The front wall of the icing head is also its door: it comes off forwards at every refill. Fifty a year.

Datum: the syringe's axis; z = 0 on the bottom plate's top face. The top plate's underside is at z = 243. Both plates are 18 mm thick and hold this wall with M4 × 40 screws at x = ±18.5, y = −24.

Behind it are:
- the syringe, 29 mm across, with a rim of 32 mm;
- syringe brackets, whose fronts are at y = −9 and whose screw heads, at x = ±27 and z = 97.5, reach forward to y = −12.5;
- two guide strips, at x = ±25 to ±31, from z = 120 to the top, which reach forward to y = −16 and need the wall's support sideways;
- two side guides with faces at x = ±38.5, which reach forward to y = −19.

The wall carries half of the plunger's thrust, at most 205 N, as a pull between the plates. The outside is in view and gets wiped. Stay behind y = −38.

The wall is a board in tension, and 205 N is little for 18 mm MDF. The weak place is the screw joint, since threads in the board's edge would wear out with repeated refills. Each M4 screw therefore pulls on a steel cross dowel, 16 mm from the end. With 103 N each, the wood beyond the 8 mm dowel sees 103 / (2 × 12 × 10) = 0.43 MPa in shear.

The dowel holes are bored 15 mm deep from the inside, which leaves 3 mm and an unbroken front to wipe.

The inner face stands at y = −13. A channel 34 mm wide and 4 mm deep runs its whole length and clears the syringe's 32 mm rim by 1 mm. Two grooves, 3 mm deep and 6.4 mm wide, take the edges of the guide strips.

At 76 mm wide the panel has 0.5 mm beside each side guide. As it is fitted by hand, its inner long edges are chamfered 1.5 mm and the grooves have flared mouths, so it finds its way in.

The part in build123d (millimetres):

```python
"""Front panel. With the bottom plate it is a door. Its top screws and the thumb screws, which hold the bottom plate to the back panel, are slackened four turns; it sinks, and slides off to the front with no screw taken out.

x and y are the brief's; z = 247 here is the brief's z = 0.
"""

from build123d import *

MDF = 18
HAND_LEAD_IN = 1.5
CLEAR = {2.2: 2.4, 2.9: 3.2, 3: 3.4, 4: 4.5, 4.2: 4.5, 5: 5.5, 6: 6.6}
CROSS_DOWEL, CROSS_THREAD = (8, 10), 4  # M4, 4 from its plain end
HEAD_W = 76
GAP = 26
PANEL_Z = (247, 490)
PLATE_SCREW_X = 18.5
PLATE_SCREW_Y = 24
THUMB_SCREW_X = 27
TOP_SCREWS = [(s * PLATE_SCREW_X, side * PLATE_SCREW_Y) for side in (-1, 1) for s in (-1, 1)]
FOOT_SCREWS = TOP_SCREWS[:2] + [(s * THUMB_SCREW_X, PLATE_SCREW_Y) for s in (-1, 1)]
PANEL_HOLE = 24
CROSS_DOWEL_IN = 16
CROSS_DOWELS = [(x, y, PANEL_Z[1] - CROSS_DOWEL_IN) for x, y in TOP_SCREWS] + [(x, y, PANEL_Z[0] + CROSS_DOWEL_IN) for x, y in FOOT_SCREWS]
CHANNEL_W, CHANNEL_D = 34, 4
STRIP_X = 25
STRIP_T = 6
STRIP_IN = 3
DOOR_GROOVE = STRIP_T + 0.4
GROOVE_MOUTH = 1
E_RANGE = (-55, 55)
BARREL_Z = (237, 361)
PISTON_Z = BARREL_Z[0] + 3.5 - E_RANGE[0]
PLUNGER_L = 132
THUMB_T = 2.6
PUSHER_LIP = 3
PUSHER_Z = PISTON_Z + PLUNGER_L - THUMB_T - PUSHER_LIP
YOKE_Z = (326, PUSHER_Z + E_RANGE[0])
HIGH = (Align.CENTER, Align.CENTER, Align.MAX)
UP = (0, 0, 1)
DOWN = (0, 0, -1)
RIGHT = (1, 0, 0)
REAR = (0, 1, 0)


def at(point, way=UP, x=None):
    """A place whose z axis points that way."""
    return Plane(point, x_dir=x or (REAR if way[0] else RIGHT), z_dir=way).location


def brick(x, y, z, mode=Mode.ADD):
    """A box between two values on each axis."""
    with Locations((sum(x) / 2, sum(y) / 2, sum(z) / 2)):
        Box(abs(x[1] - x[0]), abs(y[1] - y[0]), abs(z[1] - z[0]), mode=mode)


def both(size):
    return (-size / 2, size / 2)


def holes(points, way, d, depth):
    """Holes that start at these points, in a face that looks that way."""
    with Locations(*(at(p, way) for p in points)):
        Cylinder(d / 2, depth, align=HIGH, mode=Mode.SUBTRACT)


def drilled(points, way, d, depth):
    """Blind holes that end in a twist drill's point."""
    holes(points, way, d, depth)
    with Locations(*(at(p, way) * Pos(0, 0, -depth) for p in points)):
        Cone(0, d / 2, 0.3 * d, align=HIGH, mode=Mode.SUBTRACT)


def grooves(y, width):
    """Where the two guide strips stand in a panel's face."""
    with BuildSketch(Plane.XZ.offset(-y)) as slots:
        with Locations([(s * (STRIP_X + STRIP_T / 2), (YOKE_Z[1] + PANEL_Z[1]) / 2) for s in (-1, 1)]):
            SlotCenterToCenter(PANEL_Z[1] - YOKE_Z[1], width, rotation=90)
    return slots.sketch


def panel(side, groove):
    """side -1 is the front panel, 1 the back one. Each carries half of the plunger's thrust, from cross dowels at its foot to those at its top."""
    faces = (side * GAP / 2, side * (GAP / 2 + MDF))
    inner, rear, screws = faces[0], max(faces), side * PLATE_SCREW_Y
    with BuildPart() as board:
        brick(both(HEAD_W), faces, PANEL_Z)
        brick(both(CHANNEL_W), (inner, inner + side * CHANNEL_D), PANEL_Z, Mode.SUBTRACT)
        extrude(grooves(inner, groove), amount=STRIP_IN, both=True, mode=Mode.SUBTRACT)
        holes([(x, rear, z) for x, y, z in CROSS_DOWELS if y == screws], REAR, CROSS_DOWEL[0], rear - screws + CROSS_THREAD)
        for z, way, places in zip(PANEL_Z, (DOWN, UP), (FOOT_SCREWS, TOP_SCREWS)):
            drilled([(x, y, z) for x, y in places if y == screws], way, CLEAR[4], PANEL_HOLE)
    return board.part


with BuildPart() as board:
    add(panel(-1, DOOR_GROOVE))
    chamfer([edge for edge in board.edges().filter_by(Axis.Z).group_by(Axis.Y)[-1] if abs(edge.center().X) > HEAD_W / 2 - 1], HAND_LEAD_IN)
    extrude(grooves(-GAP / 2, DOOR_GROOVE + 2 * GROOVE_MOUTH), amount=GROOVE_MOUTH, taper=45, mode=Mode.SUBTRACT)

result = board.part
```
